Drummers switch their snares on and off with this hand lever, which works a slide through a link.

Datum: the lever's pivot, a 5 mm shouldered pin. Positions are for the shut lever.

- The slide's pin is 36.4 mm straight above the pivot and must drop at least 8 mm when the lever opens.
- The link has 26 mm between holes and lies on the lever's outer face; its pin has a 3 mm tail.
- The slide lies in the lever's own layer. Its edge, 11.6 mm to one side of the pivot, is the lever's stop. Its ear reaches 6 mm past the pivot to the other side, from 30.4 to 42.4 mm up.
- The snares pull the slide down with 33 N, and this must hold the lever shut against knocks.
- One finger pushes with up to 20 N.
- Rain and sweat; 3,000 a year.

The wires themselves can hold the lever shut if the crank passes the line of pull and then meets a stop. With a 12 mm crank, 25 degrees past centre puts the slide's pin at 36.4 mm. The 33 N then holds the lever with about 240 Nmm, or 4.3 N at a paddle 56 mm up, before friction. Opened by 96 degrees, it drops the slide 9.1 mm.

The crank's end has a 6.5 mm radius, so it touches the slide's edge at 11.6 mm exactly at that angle. The handle steps 15 mm to the other side and clears the slide's ear by 3 mm.

It is cut from 2 mm DC01 steel, with a paddle 18 mm long and 14 mm high bent up for the finger, then tumbled and chromed. The handle is 12 mm wide; 20 N over 45 mm gives 19 MPa at its root.

CAD program (FreeCAD, mm):

```python
"""Lever. As it stands when shut, y up; the paddle is bent up for the finger."""

import FreeCAD as App
import Part
from FreeCAD import Vector
from math import atan2, cos, pi, radians, sin, tan

SHEET, SHEET_BEND = 2, 2
CRANK = 12
PAST_CENTRE = 25
HUB_R = 6.5
HANDLE_OFF, HANDLE_KNEE, HANDLE_LONG, HANDLE_WIDE, PADDLE_OFF, PADDLE = 15, 22, 56, 12, 27, (18, 14)
RIVET_SHOULDER = 5
RIVET_TAIL = 3
RIVET_PLAY = 0.3
CRANK_PIN = Vector(CRANK * sin(radians(PAST_CENTRE)), CRANK * cos(radians(PAST_CENTRE)), 0)
RIVET_HOLE = RIVET_TAIL + 0.2


def polar(centre, radius, angle):
    return centre + Vector(radius * cos(angle), radius * sin(angle), 0)


def extruded(outline, along):
    wire = Part.Wire([curve.toShape() for curve in outline])
    return Part.Face(wire).extrude(along)


def sheet_strip(wide):
    """The bent sheet, seen from the side and drawn out to its width."""
    bend = SHEET_BEND + SHEET
    end = CRANK_PIN.x + HUB_R + 1

    def at(x, z):
        return Vector(x, -wide / 2, z)

    def bend_middle(radius):
        return at(bend - PADDLE_OFF - radius * cos(pi / 4), bend - radius * sin(pi / 4))

    outer_top = at(-PADDLE_OFF, PADDLE[1])
    outer_up = at(-PADDLE_OFF, bend)
    outer_flat = at(bend - PADDLE_OFF, 0)
    end_bottom = at(end, 0)
    end_top = at(end, SHEET)
    inner_flat = at(bend - PADDLE_OFF, SHEET)
    inner_up = at(SHEET - PADDLE_OFF, bend)
    inner_top = at(SHEET - PADDLE_OFF, PADDLE[1])
    return extruded(
        [
            Part.LineSegment(outer_top, outer_up),
            Part.Arc(outer_up, bend_middle(bend), outer_flat),
            Part.LineSegment(outer_flat, end_bottom),
            Part.LineSegment(end_bottom, end_top),
            Part.LineSegment(end_top, inner_flat),
            Part.Arc(inner_flat, bend_middle(SHEET_BEND), inner_up),
            Part.LineSegment(inner_up, inner_top),
            Part.LineSegment(inner_top, outer_top),
        ],
        Vector(0, wide, 0),
    )


def handle():
    """The arm from the crank pin, round the knee and up to the paddle."""
    half = HANDLE_WIDE / 2
    lean = atan2(HANDLE_KNEE - CRANK_PIN.y, -HANDLE_OFF - CRANK_PIN.x)
    knee = Vector(HANDLE_WIDE - HANDLE_OFF, HANDLE_KNEE + HANDLE_WIDE * tan((lean - pi / 2) / 2), 0)
    start = lean + pi / 2
    middle = (start + pi) / 2
    outer, inner = HANDLE_WIDE + half, HANDLE_WIDE - half
    pin_outer, pin_inner = polar(CRANK_PIN, half, start), polar(CRANK_PIN, -half, start)
    top_outer = Vector(-HANDLE_OFF - half, HANDLE_LONG, 0)
    top_inner = Vector(-HANDLE_OFF + half, HANDLE_LONG, 0)
    return extruded(
        [
            Part.LineSegment(pin_outer, polar(knee, outer, start)),
            Part.Arc(polar(knee, outer, start), polar(knee, outer, middle), polar(knee, outer, pi)),
            Part.LineSegment(polar(knee, outer, pi), top_outer),
            Part.LineSegment(top_outer, top_inner),
            Part.LineSegment(top_inner, polar(knee, inner, pi)),
            Part.Arc(polar(knee, inner, pi), polar(knee, inner, middle), polar(knee, inner, start)),
            Part.LineSegment(polar(knee, inner, start), pin_inner),
            Part.LineSegment(pin_inner, pin_outer),
        ],
        Vector(0, 0, PADDLE[1]),
    )


def hub():
    pivot = Vector(0, 0, 0)
    along = radians(90 - PAST_CENTRE)
    left, right = along + pi / 2, along - pi / 2
    return extruded(
        [
            Part.Arc(polar(CRANK_PIN, HUB_R, right), polar(CRANK_PIN, HUB_R, along), polar(CRANK_PIN, HUB_R, left)),
            Part.LineSegment(polar(CRANK_PIN, HUB_R, left), polar(pivot, HUB_R, left)),
            Part.Arc(polar(pivot, HUB_R, left), polar(pivot, HUB_R, along + pi), polar(pivot, HUB_R, right)),
            Part.LineSegment(polar(pivot, HUB_R, right), polar(CRANK_PIN, HUB_R, right)),
        ],
        Vector(0, 0, PADDLE[1]),
    )


paddle = Part.makeBox(
    PADDLE_OFF,
    PADDLE[0],
    PADDLE[1],
    Vector(HANDLE_WIDE / 2 - HANDLE_OFF - PADDLE_OFF, HANDLE_LONG - PADDLE[0] / 2, 0),
)
upright = [e for e in paddle.Edges if abs(e.Vertexes[0].Z - e.Vertexes[-1].Z) > 1e-6]
paddle = paddle.makeFillet(3, upright)

rivet_holes = [
    Part.makeCylinder((RIVET_SHOULDER + RIVET_PLAY) / 2, PADDLE[1]),
    Part.makeCylinder(RIVET_HOLE / 2, PADDLE[1], CRANK_PIN),
]

lever = hub().fuse(handle()).fuse(paddle).removeSplitter()
for rivet_hole in rivet_holes:
    lever = lever.cut(rivet_hole)
lever = lever.common(sheet_strip(3 * HANDLE_LONG)).removeSplitter()

paddle_corners = [
    e
    for e in lever.Edges
    if all(abs(v.Z - PADDLE[1]) < 1e-5 for v in e.Vertexes)
    and abs(e.Vertexes[0].Y - e.Vertexes[-1].Y) < 1e-5
]
lever = lever.makeFillet(4, paddle_corners)

result = lever
Part.show(result)
```
